One housing has to serve both thrusters and steering drives, 24 a year. It holds the gearmotor and joins the units before and behind it. Count z from the mount's end face toward the output.

- Mount: 44 mm bore with a small chamfer. This part bears on its face at z = 0. In the steering drives a 49 mm recess surrounds the first 15 mm.
- Motor can: keyed in the mount, with a 48 mm shoulder against its far side. It comes through the mount and reaches z = 13, with an O-ring on a 43.9 mm land, then M42 x 1.
- Gearmotor: 36 mm across, 80 long, with a 0.5 mm chamfer round its face, inserted from behind. Its face is at z = 44, with a 22 mm pilot and four M3 threads on a 28 mm circle.
- Bearing nose: 48 mm outside, meets this part at z = 43. It has a 44 mm sealing bore, then M42 x 1, with 15 mm of depth.

Torque reaches 7 N m. The unit is full of oil, 0.5 bar above the sea, and must be filled and vacuum-tested. Joints are tightened to 40 N m, with threadlocker: a pin spanner in the nose turns nose and housing as one.

Oil balances the depth, so this wall carries torque and threads, not 50 bar. I turn it from 6061, 48 mm outside to match the nose, and clear anodise it except on threads, seal faces and end faces.

The rear mouth takes the can: a 44 mm bore for its O-ring, then M42 x 1. The front end is a spigot with its own O-ring groove and the same thread for the nose. Tightening the can's thread clamps the mount against the rear face, and 40 N m is far above the 7 N m of reaction.

A 4 mm web at z = 44 carries the motor on its pilot. Its four screws go in from the front before the nose is fitted. Two 2 mm holes in the web let oil through to the nose. The motor's face covers most of each, but its chamfer leaves the outer 0.6 mm open.

An M5 port in the side serves for filling and the vacuum test. The thinnest turned walls, 2 mm, lie at the front thread's relief and round the rear mouth's 44 mm bore. In the web, 1.3 mm is left between the pilot bore and each screw hole. Mouth, thread and motor bore are cut in one chucking.

The part in FreeCAD (millimetres):

```python
"""Drive housing."""

import FreeCAD as App
import Part
from FreeCAD import Vector
import math

CLEAR = {2.5: 2.9, 3: 3.4, 4: 4.5, 5: 5.5, 6: 6.6, 8: 9}  # ISO 273 clearance holes
EDGE = 0.5  # lead-in chamfer
DRIVE_D = 48
HOUSING_L = 43
SPIGOT_D = 44
CAN_THREAD = 42
MOTOR_BORE = 36.4
SPIGOT_SEAL, SPIGOT_RELIEF, SPIGOT_L, SEAL_GROOVE, GROOVE_W = 5.5, 2, 13, 2.9, 2.7  # the ends of can and housing, from the mouths that take them; O-rings of 2 mm cord
OIL_PORT, OIL_PORT_Z, OIL_PORT_SEAT = 5, 22, 22.5
MOTOR_FACE = 44
MOTOR_PILOT = 22
MOTOR_PCD = 28
WEB_T = 4


def polar(r, angle):
    return r * math.cos(math.radians(angle)), r * math.sin(math.radians(angle))


def half_section(*points):
    """The face of a turned piece, from corners (diameter, place on the axis[, chamfer])."""
    spots = [Vector(d / 2, 0, z) for d, z, *_ in points]
    outline = []
    for i, (spot, point) in enumerate(zip(spots, points)):
        if len(point) > 2:
            before = (spots[i - 1] - spot).normalize()
            after = (spots[(i + 1) % len(spots)] - spot).normalize()
            outline += [spot + before * point[2], spot + after * point[2]]
        else:
            outline.append(spot)
    return Part.Face(Part.makePolygon(outline + outline[:1]))


def groove(land, floor, middle, width):
    """The four corners of a groove, in rising order."""
    return (land, middle - width / 2), (floor, middle - width / 2), (floor, middle + width / 2), (land, middle + width / 2)


def drill(places, d):
    """Drills through the web."""
    return [Part.makeCylinder(d / 2, WEB_T + 2, Vector(x, y, MOTOR_FACE - 1)) for x, y in places]


WEB_TOP = MOTOR_FACE + WEB_T
MOTOR_SCREWS = [polar(MOTOR_PCD / 2, a) for a in (45, 135, 225, 315)]
OIL_WAYS = [(side * (MOTOR_BORE / 2 - 1.1), 0) for side in (1, -1)]  # oil reaches the nose through these
HOUSING_BORES = [*drill(MOTOR_SCREWS, CLEAR[3]), *drill(OIL_WAYS, 2)]
OIL_PLUG = Vector(0, -OIL_PORT_SEAT, OIL_PORT_Z)  # the drive is tested under vacuum and filled here
OIL_BORE = [
    Part.makeCylinder(11 / 2, DRIVE_D / 2 - OIL_PORT_SEAT + 2, OIL_PLUG, Vector(0, -1, 0)),
    Part.makeCylinder(OIL_PORT / 2, (DRIVE_D - MOTOR_BORE) / 2 + 1, Vector(0, -DRIVE_D / 2, OIL_PORT_Z), Vector(0, 1, 0)),
]


def spigot_end(start):
    """The corners of the can's or the housing's end: O-ring, relief and thread."""
    land, neck, thread_start = SPIGOT_D - 0.08, CAN_THREAD - 1.6, SPIGOT_SEAL + SPIGOT_RELIEF
    return [(d, start + z, *edge) for d, z, *edge in (*groove(land, SPIGOT_D - 3.2, SEAL_GROOVE, GROOVE_W), (land, SPIGOT_SEAL, 0.3), (neck, SPIGOT_SEAL), (neck, thread_start),
                                                      (CAN_THREAD, thread_start), (CAN_THREAD, SPIGOT_L, 0.8), (MOTOR_BORE, SPIGOT_L, EDGE))]


MOUTH_THREAD, MOUTH_L = (SPIGOT_SEAL + 0.3, SPIGOT_L + 0.5), SPIGOT_L + 2


def spigot_seat(start):
    """The corners of the housing's or the nose's mouth, which takes such an end."""
    first, last = MOUTH_THREAD
    return [(d, start + z, *edge) for d, z, *edge in ((DRIVE_D, 0, 0.3), (SPIGOT_D, 0, EDGE), (SPIGOT_D, first), (CAN_THREAD, first), (CAN_THREAD, last), (CAN_THREAD + 0.4, last), (CAN_THREAD + 0.4, MOUTH_L))]


land, pilot = SPIGOT_D - 0.08, MOTOR_PILOT + 0.05
section = half_section(*spigot_seat(0)[::-1], (DRIVE_D, HOUSING_L, 0.3), (land, HOUSING_L), *spigot_end(HOUSING_L),
                       (MOTOR_BORE, WEB_TOP), (pilot, WEB_TOP), (pilot, MOTOR_FACE, 0.3), (MOTOR_BORE, MOTOR_FACE), (MOTOR_BORE, MOUTH_L, EDGE))
part = section.revolve(Vector(0, 0, 0), Vector(0, 0, 1), 360)
for bore in [*HOUSING_BORES, *OIL_BORE]:
    part = part.cut(bore)

result = part
Part.show(result)
```
